Three loose blades sweep a circle of 110 mm radius under a mower's cutter arm, and this guard must keep toes and branches out while grass gets in. Take the arm's underside on the spindle axis as datum. The blades run 19 mm below it, on a disc of 96 mm radius whose flat middle is 9 mm down; a hub of 20 mm radius rises to 4 mm below the arm. Three screws of 3.5 mm at 47 mm radius pass into the arm. Two drain holes of 8 mm open in its underside at 70 mm radius, 12° to either side of the line to the arm's pivot. When the cutter swings out, a fixed bar stands 119 mm from the spindle. At the lowest cut the blades are 30 mm above the ground. A low stump can push the guard with 130 N. Sap, wet clippings and stones reach it, and 60,000 are made a year.

Clippings stick less to PP than to most plastics, and it bends before it breaks, which would suit a part that meets stones. But it is too weak for the comb, so the guard is of PA6 with 30% glass. It is moulded as one dish, 3.2 mm thick.

The outer radius is 116 mm. That leaves 2.8 mm between rim and blade tips, and 3 mm to the fixed bar. The closed rim ends 17 mm down, above the blades. From there a comb of 40 teeth reaches to 26 mm, 7 mm below the blades. The teeth are 10 mm wide with gaps of 8 mm, so grass enters and a toe doesn't.

At the lowest cut the comb hangs from 32 down to 23 mm above the ground, so a stump of that height meets the teeth alone, and perhaps only one, with the whole 130 N. One tooth is 9 mm long and 3 mm thick, and bears about 100 MPa x 15 mm³ / 9 mm = 167 N. A PP tooth 4 mm wide and 2.3 mm thick would yield at about 30 MPa x 3.5 mm³ / 9 mm = 12 N, an eleventh of the push, and fold in toward the blades. Such narrow teeth would leave 60 gaps of 8 mm, so the 40 gaps here give the grass a third less opening. Clippings will stick more than to PP, and a tooth that a stone hits too hard will snap where PP would bend. First mouldings must therefore be tried in tall grass and against stones. The sum for the tooth also leaves out how far the dish itself gives, so one tooth must be pressed inward with 130 N, and has to stay clear of the blades.

The dish also lies under the arm's two drain holes, and if it were closed there, water would stand in the arm. It has two holes of 9 mm under them, at 70 mm radius and at -5.4° and -29.4° from the program's x axis.

Two rings on the underside keep grass from winding round the shaft. The inner one stops 1 mm above the disc, the outer one 3.4 mm, as the disc slopes away there.

The part in CadQuery (millimetres):

```python
"""Blade shield, of PA6 with 30% glass. The spindle is the z axis, z points up, and the arm's underside lies at z = 101."""

from math import cos, radians, sin
import cadquery as cq


def polar(r, angle):
    return r * cos(radians(angle)), r * sin(radians(angle))


def ring(r, count, start=0):
    return [polar(r, start + 360 * k / count) for k in range(count)]


ground = 12  # the ground's height, with the cutter at its highest cut
cut_heights = (30, 70)
blade_z = ground + cut_heights[1]
disc_z = blade_z + 1
disc_top = 92
shield_r = 116
shield_t = 3.2
comb_teeth, comb_w, comb_z = 40, 10, blade_z - 7  # the shield ends in a comb under the blades' plane, with gaps of 8
arm_z = 101
cup_screw_r = 47
cup_screws = ring(cup_screw_r, 3, 40)
drains = [polar(70, a) for a in (-5.4, -29.4)]  # under the arm's drain holes

top, low = arm_z, arm_z - shield_t
shield = (
    cq.Workplane("XZ")
    .polyline([
        (22, top), (shield_r - 6, top), (shield_r - 1, top - 5), (shield_r, disc_z + 1),
        (shield_r - shield_t, disc_z + 1), (shield_r - 4.1, top - 6.4), (shield_r - 7.3, low),
        (56, low), (55.8, disc_top + 1), (54, disc_top + 1), (53.8, low),
        (24.2, low), (24, disc_top + 1), (22, disc_top + 1),
    ])  # two rings keep grass from the shaft
    .close()
    .revolve(360, (0, 0, 0), (0, 1, 0))
)

# A tooth is flat, 3 thick, and its corners stay within the rim's curve
tooth_t = shield_t - 0.2
teeth = (
    cq.Workplane("XY", origin=(0, 0, disc_z + 1))
    .polarArray(shield_r - 0.15 - tooth_t / 2, 180 / comb_teeth, 360, comb_teeth)
    .rect(tooth_t, comb_w)
    .extrude(comb_z - (disc_z + 1), taper=1)
)

result = (
    shield.union(teeth)
    .copyWorkplane(cq.Workplane("XY", origin=(0, 0, top)))
    .pushPoints(cup_screws)
    .hole(4, shield_t)
    .pushPoints(drains)
    .hole(9, shield_t)
)
```
